Four of these pads, at 90 degrees to each other, hold a freshly moulded plastic part in a robot gripper. Positions are from the centre of the metal plate that carries the pad.

1. The plate is 19.4 wide, 25 long and 3 thick. It has four holes of 3.8 mm, 11 apart across and 13 along. Each is 1 mm deep and opens behind into a 5 mm counterbore, 2 deep.
2. Opposite plates stand 48 mm apart when open. They swing in by up to 10 degrees, lower end first.
3. Parts are round, 28 to 35 mm, upright, and up to 1 mm off centre. Some have bulged sides.
4. Parts may be at 100 °C and must not slip or be marked.
5. Each pad takes up to 44 N.
6. Customers change pads by hand, without glue, and nothing may stand out behind the plate.
7. Make 2,000 a year.

Hot parts that must not be marked call for a soft, heat-proof face, so the pad is silicone. It is compression moulded in two plates that part at its back.

The face is hollowed twice. A vee with 10 degree flanks runs along the pad and seats an upright round part. A second hollow leaves about 3.1 mm of rubber at mid-length and 5.4 mm at the outer crests, so a bulged part rests on the lower flank. On the vee's centre the crest is only 4.2 mm thick, plus teeth, which lets a 35 mm part in when it is 1 mm off.

Teeth 0.4 mm high at 1.25 mm pitch give grip. Their tips are 0.4 mm flats, and marking still has to be tested.

Four studs hold the pad. Their 4.5 mm heads squeeze through the 3.8 mm holes and spring out behind the land. The 3.9 mm necks fit tightly, so the pad can't shift. At 2.9 mm long, the studs end inside the plate.

CAD program (CadQuery, mm):

```python
"""Pad. The origin is the centre of the plate's inner face. The back lies on z = 0, the teeth point to +z, y runs up the plate."""

from math import radians, tan
import cadquery as cq

PLATE_W = 19.4
PLATE_L = 25
PLATE_CORNER_R = 1
STUD_PITCH_Y = 11
STUD_PITCH_Z = 13
STUD_HOLE_D = 3.8
STUD_LAND = 1  # plate left under the counterbore
PAD_T = 5.5  # at the crests, under the teeth
PAD_END_T = 5.2
PAD_END_R = 0.8
PAD_CREST_Z = 10.5
PAD_CREST_R = 4
PAD_HOLLOW_T = 2.8
PAD_HOLLOW_R = 9
PAD_VEE_T = 4
PAD_VEE_ANGLE = 10
PAD_VEE_R = 15
TOOTH_PITCH = 1.25
TOOTH_ROWS = 19
TOOTH_COLUMNS = 14
TOOTH_H = 0.4
TOOTH_TIP = 0.4
TOOTH_ROOT = 1.1
TOOTH_SUNK = 0.2
STUD_HEAD_D = 4.5
STUD_TIP_D = 3.5
STUD_TIP_R = 0.5
STUD_RIM = 0.3
STUD_L = 2.9
STUD_NECK_D = STUD_HOLE_D + 0.1  # tight in its hole, so that the pad can't shift
STUD_NECK_L = STUD_LAND + 0.2  # the head springs out behind the land before the pad lies flat


def slope(angle):
    return tan(radians(angle))


def rounded_face(corners):
    """A face through corners (x, y, radius)."""
    points = [corner[:2] for corner in corners]
    outline = cq.Sketch().polygon(points + points[:1])
    for x, y, radius in corners:
        if radius:
            outline.reset().vertices(cq.selectors.NearestToPointSelector((x, y, 0))).fillet(radius)
    return outline.reset()


half = PLATE_L / 2
side = [(half, 0, 0), (half, PAD_END_T, PAD_END_R), (PAD_CREST_Z, PAD_T, PAD_CREST_R)]
rise = PAD_VEE_T + PLATE_W * slope(PAD_VEE_ANGLE)
tooth = (
    cq.Workplane("XY", origin=(0, 0, -TOOTH_SUNK))
    .rect(TOOTH_ROOT, TOOTH_ROOT)
    .workplane(offset=TOOTH_SUNK + TOOTH_H)
    .rect(TOOTH_TIP, TOOTH_TIP)
    .loft(ruled=True)
)
neck, head, under = STUD_NECK_D / 2, STUD_HEAD_D / 2, -STUD_NECK_L
stud = (
    cq.Workplane("XZ")
    .polyline([(0, 0), (0, -STUD_L), (STUD_TIP_D / 2, -STUD_L), (head, under - STUD_RIM), (head, under), (neck, under), (neck, 0)])
    .close()
    .revolve(360, (0, 0, 0), (0, 1, 0))
    .edges("<Z")
    .fillet(STUD_TIP_R)
)

# Cushion with the hollow across it, then the vee along it
cushion = rounded_face(side + [(0, PAD_HOLLOW_T, PAD_HOLLOW_R)] + [(-y, z, r) for y, z, r in reversed(side)])
plate = cq.Workplane("XY").rect(PLATE_W, PLATE_L).extrude(PAD_T).edges("|Z").fillet(PLATE_CORNER_R)
vee = rounded_face([(0, PAD_VEE_T, PAD_VEE_R), (PLATE_W, rise, 0), (-PLATE_W, rise, 0)])
pad = (
    cq.Workplane("YZ")
    .placeSketch(cushion)
    .extrude(PLATE_W / 2, both=True)
    .intersect(plate)
    .cut(cq.Workplane("XZ").placeSketch(vee).extrude(PLATE_L, both=True))
)


def seat(x, y):
    """The point of the pad's face above (x, y)."""
    line = cq.Edge.makeLine(cq.Vector(x, y, 0), cq.Vector(x, y, 2 * PAD_T))
    return x, y, max(vertex.Z for vertex in line.intersect(pad.val()).Vertices())


# Teeth that follow the face, and four studs that snap through the plate
grid = cq.Workplane("XY").rarray(TOOTH_PITCH, TOOTH_PITCH, TOOTH_COLUMNS, TOOTH_ROWS).vals()
seats = [seat(spot.x, spot.y) for spot in grid]
teeth = cq.Workplane("XY").pushPoints(seats).eachpoint(lambda loc: tooth.val().moved(loc))
studs = (
    cq.Workplane("XY")
    .rarray(STUD_PITCH_Y, STUD_PITCH_Z, 2, 2)
    .eachpoint(lambda loc: stud.val().moved(loc))
)

result = pad.union(teeth).union(studs)
```
